A fitter turns this handle to feed a tube flaring tool, up to 8 N·m, with no more than 75 N from each side of the hand. Take the hub's flat underside as zero; it rests on a screw flange 32 mm across. A 9.95 mm shaft rises 18 mm into the hub and is fixed by a 4 x 26 mm cross pin at 13 mm.

The hub also houses a sprung plunger, 5.8 mm across and 9 mm off the axis. Its top is at 12.5 mm, it lifts by 4 mm, and its spring bears on the hub at 21 mm. A pin head on the shaft, 3.5 mm across and centred at 8.5 mm, reaches 7.1 mm from the axis towards the plunger, and the handle must drop over both. Expect wet hands, gloves and knocks. We need 4,000 a year.

Two wings on a deep hub give a grip for the whole hand and room for the plunger. I sand cast the piece flat in ductile iron, feed it through the heavy hub, then face, ream and cross-drill it and paint it.

The span is 123 mm, so 8 N·m takes 65 N at each tip and reaches 75 N if the hand pushes 53 mm from the axis. The wings are 12 mm thick towards the ends, with rounded sections that suit both the hand and the mould.

The shaft's bore is 10 mm and 19 mm deep. It and the plunger's pocket, 6 mm across and 21 mm deep, are blind, which keeps rain and grit out from above.

A slot 4 mm wide and 11 mm deep joins bore and pocket and is open at the underside, so the handle drops over the pin's head. The hub is about 28 mm thick across the bore, and the 26 mm cross pin lies inside its surface.

CAD program (FreeCAD, mm):

```python
"""Handle."""

from math import copysign, cos, pi, radians, sin
import FreeCAD as App
import Part
from FreeCAD import Vector

DRIVE_R = 9
WING = [(0, 14, -9, 26.5, 5, 2.5), (5, 13.4, -8.5, 26, 5.5, 2.5), (9.5, 11.6, -6, 24.8, 7, 2.6), (13.5, 9.3, -1.5, 23.3, 10, 2.7),
        (17, 7.7, 3, 22, 12, 2.9), (22, 6.7, 3, 20, 11.5, 3.2), (29, 6.2, 0.5, 18, 9.5, 3.5), (37, 6, -2, 16.5, 7.5, 3.5),
        (44, 6, -3, 16, 6.5, 3.5), (50, 6, -3.5, 16, 6.25, 3.5)]
WING_TIP, HUB_FACE_D = 61.5, 36
ROLL_PIN_D = 4
ROLL_PIN_Z = 13
SHAFT_BORE = 10
HUB_BORE_DEPTH = 19
POCKET_D, POCKET_DEPTH = 6, 21
PIN_SLOT_W, PIN_SLOT_DEPTH = 4, 11


def full(v, fullness):
    """Squares up a sine or cosine: fullness 2 gives an ellipse, more a rounded box."""
    return copysign(abs(round(v, 9)) ** (2 / fullness), v)


def wing_section(x, half, low, high, mid, fullness):
    turns = [k * pi / 8 for k in range(16)]
    points = [Vector(x, half * full(sin(t), fullness), mid - (mid - low if cos(t) > 0 else high - mid) * full(cos(t), fullness))
              for t in turns]
    curve = Part.BSplineCurve()
    curve.interpolate(Points=points, PeriodicFlag=True)
    return Part.Wire([curve.toShape()])


def handle_casting():
    """Hub and wings in one sweep, with round tips; the hub's face is still to be cut."""
    x, half, low, high, mid, fullness = WING[-1]
    rows = WING + [(x + (WING_TIP - x) * sin(a), half * cos(a) ** 0.5, mid - (mid - low) * cos(a), mid + (high - mid) * cos(a), mid, fullness)
                   for a in map(radians, (25, 45, 62, 76, 86))]
    sections = [wing_section(-row[0], *row[1:]) for row in rows[:0:-1]] + [wing_section(*row) for row in rows]
    return Part.makeLoft(sections, True, False, False, 8)


result = (
    handle_casting()
    .cut(Part.makeCylinder(HUB_FACE_D / 2, HUB_FACE_D, Vector(0, 0, -HUB_FACE_D)))
    .cut(Part.makeCylinder(SHAFT_BORE / 2, HUB_BORE_DEPTH))
    .cut(Part.makeCylinder(POCKET_D / 2, POCKET_DEPTH, Vector(DRIVE_R, 0, 0)))
    .cut(Part.makeBox(DRIVE_R, PIN_SLOT_W, PIN_SLOT_DEPTH, Vector(0, -PIN_SLOT_W / 2, 0)))
    .cut(Part.makeCylinder(ROLL_PIN_D / 2, HUB_FACE_D, Vector(0, -HUB_FACE_D / 2, ROLL_PIN_Z), Vector(0, 1, 0)))
)
Part.show(result)
```
